- Carries the near edge of a 200 mm wafer on a robot's fork; one pad stands each side of the centre line.
- Datum: the robot's wrist axis in the fork's upper face, y forwards.
- Wafer: centre at y = 205, underside 1.05 mm up when gripped. It may first land 4 mm nearer the wrist and is then pushed forwards. Only its outer 3 mm may be touched.
- A roller, 8.2 mm across at most, runs along the centre line between the pads, its front reaching from y = 100 to 106.5.
- A housing wall stands at y = 84.
- Room: 4.6 to 15 mm from the centre line, y = 84.5 to 140, 2 mm high. The fork is 2.5 mm thick.
- Load: 0.15 N of weight, plus sliding.
- 70 °C, no static charge, changed from above with hand tools. 400 a year.

The gripped rim crosses the pad at about y = 105, and a badly placed one at 101. The ramp therefore starts at y = 97, 1.47 mm high, and falls 3° forwards through 1.05 mm at y = 105. Inside the rim it keeps falling to 0.7 mm, so the wafer's face clears the rest of the pad by 0.35 mm.

The strip is 5 mm wide and starts 5 mm from the centre line, which leaves the roller 0.9 mm. It sits 0.6 mm deep in a pocket, with 2 mm corners that an end mill can match.

Two countersunk M1.6 screws hold it, at y = 89 behind the ramp and at y = 131 in the low part. Both heads lie flush, and both screws come out from above.

Static-dissipative acetal slides on the wafer's edge and stands 80 °C. The outline is milled flat, then the ramp is cut on an angle plate.

The part in CadQuery (millimetres):

```python
"""Rear pad. The origin is on the rear screw's axis in the fork's upper face:
7.5 mm from the centre line and 89 mm in front of the wrist axis."""

import math
import cadquery as cq

CLEAR = {1.6: 1.8, 2: 2.2, 2.5: 2.7, 3: 3.2}
WAFER_R = 100
WAFER_Y = 205  # its centre when gripped
WAFER_Z = 1.05  # its underside over the fork
RAMP = 3  # degrees: the ramp's fall, and the lean of the low step behind it
PAD_SINK, PAD_TOP, PAD_R, PAD_SCREW, PAD_CSK_D = 0.6, 1.7, 2, 1.6, 3.5
REAR_PAD_Y = 89
REAR_PAD_PITCH = 42
REAR_PAD_W, REAR_PAD_END, REAR_PAD_LOW, REAR_RAMP_L = 5, 3.6, 0.7, 8
SLOPE = math.tan(math.radians(RAMP))
RIM_Y = WAFER_Y - WAFER_R

REAR_FOOT = (RIM_Y - REAR_RAMP_L - REAR_PAD_Y, WAFER_Z + REAR_RAMP_L * SLOPE)
REAR_RAMP_END = REAR_FOOT[0] + (REAR_FOOT[1] - REAR_PAD_LOW) / SLOPE

(y, z), far = REAR_FOOT, 2 * REAR_PAD_PITCH

# the ramp falls away under the wafer, so that only its rim bears
ramp = (
    cq.Workplane("YZ")
    .polyline([
        (y, z),
        (REAR_RAMP_END, REAR_PAD_LOW),
        (far, REAR_PAD_LOW),
        (far, z + PAD_TOP),
        (y + PAD_TOP * SLOPE, z + PAD_TOP),
    ])
    .close()
    .extrude(REAR_PAD_W, both=True)
)

pad = (
    cq.Workplane("XY", origin=(0, REAR_PAD_PITCH / 2, -PAD_SINK))
    .box(REAR_PAD_W, REAR_PAD_PITCH + 2 * REAR_PAD_END, PAD_SINK + PAD_TOP, centered=(True, True, False))
    .edges("|Z")
    .fillet(PAD_R)
    .cut(ramp)
)
for origin in ((0, 0, PAD_TOP), (0, REAR_PAD_PITCH, REAR_PAD_LOW)):
    pad = pad.copyWorkplane(cq.Workplane("XY", origin=origin)).cskHole(CLEAR[PAD_SCREW], PAD_CSK_D, 90)

result = pad
```
